Rain must not enter a control box where its hood meets the end plates. The hood's top sheet stops 0.4 mm short of each plate, and this part closes that gap from inside. It lies against the plate.

Heights are from the box's underside, depths from its middle, back positive. The hood's underside comes down to 157.5 mm. A 12 x 12 mm rail crosses from plate to plate at depth 0, its top touching the hood. At the front, a flange of the hood fills everything ahead of -55. At the back, the rear wall's inner face is at 73, and its side flange ends 137 mm up. Behind 69, the hood's top is cut back to 3.6 mm from the plate; a lip bent down from it lies against the rear wall and reaches down to 142 mm. The hood comes off for service and must seal again. 100 a year.

The gap is only 0.4 mm, but sheet-metal tolerances make it uneven, so something soft has to fill it. Closed-cell foam soaks up no water and springs back after the hood has been off. Laser cutting needs no die.

The strip is 5 mm thick and bonded to the end plate. It runs from 138 to 158.9 mm up, so the hood's top presses 1.4 mm into its edge. With 20.9 mm of foam below the sheet, that takes little force and doesn't lift the hood. At the back, where the hood's top is cut back, the 5 mm of thickness let the ends of sheet and lip press 1.4 mm into the strip's face.

A 12 mm notch, down to 145.5 mm, fits round the rail. The 7.5 mm left beneath it keeps the strip in one piece. It is 129 mm long: it runs from -56 to the rear wall, so that the edge of the hood's flange presses 1 mm into its front end. A strip that started even 0.5 mm behind the flange would leave a slit from the gap straight into the box. The hood is lowered 2 mm forward of its place and then pushed back, so that the flange doesn't drag the foam down.

The model, in build123d:

```python
"""End gasket, drawn lying flat: x is the depth and y the height, both from the brief's datums, and z the thickness."""

from build123d import *

BOX_Y = 75
BOX_Z = (335, 494)
BASE_T = 2
HOOD_T = 1.5
FLANGE = 20
BOX_H = BOX_Z[1] - BOX_Z[0]
GASKET_T = 5
GASKET_BITE = 1.4
FLANGE_BITE = 1  # the edge of the hood's flange presses into the front end
GASKET_Z = 138
RAIL = 12
Z = Vector(0, 0, 1)


def on(at, way=Z):
    """The place at a point, with its z along a direction."""
    return Plane(origin=at, z_dir=way).location


def drill(holes):
    """Cuts holes into the part that is being built."""
    for hole in holes:
        d, depth = hole.core
        steps = [(0, -0.01), (hole.d / 2, -0.01), (hole.d / 2, hole.depth)]
        if hole.sink:
            steps[1:2] = [(hole.sink / 2, -0.01), (hole.sink / 2, 0), (hole.d / 2, (hole.sink - hole.d) / 2)]
        if depth > hole.depth:
            steps += [(d / 2, hole.depth), (d / 2, depth)]
        point = 0.3 * d if hole.blind and hole.kind != "flat" else 0
        place = on(hole.at, hole.way)
        revolve(place * half_section([*steps, (0, depth + point)]), Axis(hole.at, hole.way), mode=Mode.SUBTRACT)


def outline(corners, plane=Plane.XY):
    """A sketch through corners (x, y) or (x, y, radius)."""
    with BuildSketch(plane) as sketch:
        with BuildLine():
            Polyline([c[:2] for c in corners], close=True)
        make_face()
        for x, y, r in (c for c in corners if len(c) > 2 and c[2]):
            fillet(sketch.vertices().sort_by_distance((x, y, 0))[0], r)
    return sketch.sketch


def half_section(corners):
    """The section (radius, z) of a turned piece."""
    return outline(corners, Plane.XZ)


TOP_RAIL = (0, BOX_H - HOOD_T - RAIL / 2)


def end_gasket_flat():
    front, back, top, notch = FLANGE - FLANGE_BITE - BOX_Y, BOX_Y - BASE_T, BOX_H - HOOD_T + GASKET_BITE, TOP_RAIL[1] - RAIL / 2
    return outline([(front, GASKET_Z), (back, GASKET_Z), (back, top), (RAIL / 2, top), (RAIL / 2, notch), (-RAIL / 2, notch), (-RAIL / 2, top), (front, top)])


flat = end_gasket_flat()
thickness = GASKET_T
holes = ()

with BuildPart() as part:
    extrude(flat, thickness, dir=Z)
    drill(holes)

result = part.part
```
